In the gearbox of a dancing toy, this part passes motion from a 10-tooth pinion, 10.5 mm away, to a 30-tooth wheel, 10 mm away on another side, both of module 0.5 and 20° pressure angle, shifted +0.33 and −0.33. It runs free on a fixed 2 mm steel pin between two flat faces 7.9 mm apart; measured from the first of these, the driving pinion's teeth lie from 2.6 to 5.1 mm and the driven wheel's from 0.6 to 2.4 mm. The driving pinion is one piece with a 32-tooth wheel, 16.8 mm across its tips, which lies from 5.1 to 6.6 mm. This part turns at 510 to 650 rpm in either direction, greased, and must pass on 12.5 mN m when the toy's clutch slips. 200,000 are needed a year.

The two centre distances give the teeth: 10.5 mm with a 10-tooth driver calls for 32, and 10 mm with a 30-tooth wheel calls for 10. Both rings are moulded in one piece of acetal, which runs quietly on steel.

The wheel is 1.6 mm thick and the pinion 2.8 mm long, so each covers or lies within its mate's teeth over the whole end play. The pinion's profile is shifted by +0.33 against undercut, which leaves a 1 mm wall round the 2.08 mm bore. The wheel is shifted by −0.33 to keep the centres nominal.

At 12.5 mN m the pinion's teeth carry 12.5 / 2.5 = 5 N. Over 1.8 mm of contact, 5 / (1.8 × 0.5 × 0.25) is about 22 MPa, well within acetal's strength.

A 3.8 mm hub carries the gear on to 7.5 mm in length, so it keeps 0.4 mm of end play and cannot tip. The wheel on the driving pinion passes the hub 0.18 mm away, so the hub must not be thicker. The gate's mark sits in a well 0.6 mm deep in the hub's end and cannot rub.

The part in build123d (millimetres):

```python
"""Second gear, along z from its pinion's end, which lies 0.2 mm from the first flat face in the middle of the end play.
PINION_Z, WHEEL_Z and COVER_IN are heights in the gearbox, where that face is at 18.8 and the other at 26.7."""

import cmath
import math
from build123d import *

DRAFT = 1.5
BOSS_DRAFT = 0.7
FINE = 0.08
LEAD = 0.3  # the lead-in of bores and spigots
PIN_D = 2
MODULE, SHIFT, BACKLASH = 0.5, 0.33, 0.04
STAGES = ((8, 32), (10, 32), (10, 30), (10, 30))  # pinion and wheel, from the motor on: 115.2 to 1
PINION_Z = ((22.9, 26.3), (21.4, 23.9), (19, 21.8), (13.2, 19.4))
WHEEL_Z = ((23.9, 25.4), (21.8, 23.4), (19.4, 21.2), (13.7, 16.2))
COVER_IN = 26.7
GATE_WELL = (1.8, 0.6)
GEAR_GATE = (PIN_D / 2 + 0.5, 0)


def tan(degrees):
    return math.tan(math.radians(degrees))


def xy(point):
    return point.real, point.imag


def cone(start, end, d, draft=BOSS_DRAFT):
    """A boss or core pin, d across at start, that grows toward end."""
    way = Vector(end) - Vector(start)
    plane = Plane(start, z_dir=way)
    if not draft:
        return Solid.make_cylinder(d / 2, way.length, plane)
    return Solid.make_cone(d / 2, d / 2 + way.length * tan(draft), way.length, plane)


def stud(at, start, end, d, draft=BOSS_DRAFT):
    """The same along z, at (x, y)."""
    return cone((*at, start), (*at, end), d, draft)


def bore(at, start, mouth, d, lead=LEAD, draft=0, past=0.5):
    """A hole along z, d across at start, with a lead-in at its mouth."""
    way, r = math.copysign(1, mouth - start), d / 2 + (abs(mouth - start) - lead) * tan(draft)
    outline = [(0, start), (d / 2, start), (r, mouth - way * lead), (r + lead, mouth), (r + lead, mouth + way * past), (0, mouth + way * past)]
    return Pos(*at) * Solid.revolve(Face(Wire.make_polygon([(r, 0, z) for r, z in outline])), 360, Axis.Z)


def gear_face(teeth, shift):
    """Involute teeth of 20 degrees, the first on +x. The wheels' tips are long, so that they mesh whatever the play."""
    pitch = MODULE * teeth / 2
    base, root, tip = pitch * math.cos(math.radians(20)), pitch - MODULE * (1.25 - shift), pitch + MODULE * (1 + shift - 0.1 * (teeth < 10) + 0.1 * (teeth > 10))

    def half_angle(r):
        pressure = math.acos(min(base / r, 1))
        thick = MODULE * (math.pi / 2 + 2 * shift * tan(20)) - BACKLASH
        return thick / (2 * pitch) + tan(20) - math.radians(20) - math.tan(pressure) + pressure

    def at(tooth, r, way):
        return xy(cmath.rect(r, 2 * math.pi * tooth / teeth + way * half_angle(r)))

    foot, outline = max(base, root), []
    for k in range(teeth):
        for way in (-1, 1):
            outline.append(Edge.make_three_point_arc(*(at(k, r, way) for r in (foot, (foot + tip) / 2, tip))))
            if foot > root:
                outline.append(Edge.make_line(at(k, root, way), at(k, foot, way)))
        outline += [Edge.make_line(at(k, tip, -1), at(k, tip, 1)), Edge.make_line(at(k, root, 1), at(k + 1, root, -1))]
    face = Face(Wire(outline))
    return face if face.normal_at().Z > 0 else -face


def gate_well(at, face):
    """A dimple in a face that looks up, which keeps the gate's mark below what runs on it."""
    return stud(at, face - GATE_WELL[1], face + 0.5, GATE_WELL[0], DRAFT)


stage = 1
hub = True

(low, high), top = PINION_Z[stage + 1], WHEEL_Z[stage][1]
end = COVER_IN - 0.2 if hub else top
with BuildPart() as gear:
    with BuildSketch():
        add(gear_face(STAGES[stage + 1][0], SHIFT))
    extrude(amount=high - low)
    with BuildSketch(Plane.XY.offset(high - low)):
        add(gear_face(STAGES[stage][1], -SHIFT))
    extrude(amount=top - high)
    if hub:
        add(stud((0, 0), end - low, top - low, 3.8))
    add(bore((0, 0), 15, 0, PIN_D + FINE), mode=Mode.SUBTRACT)
    add(gate_well(GEAR_GATE, end - low), mode=Mode.SUBTRACT)

result = gear.part
```
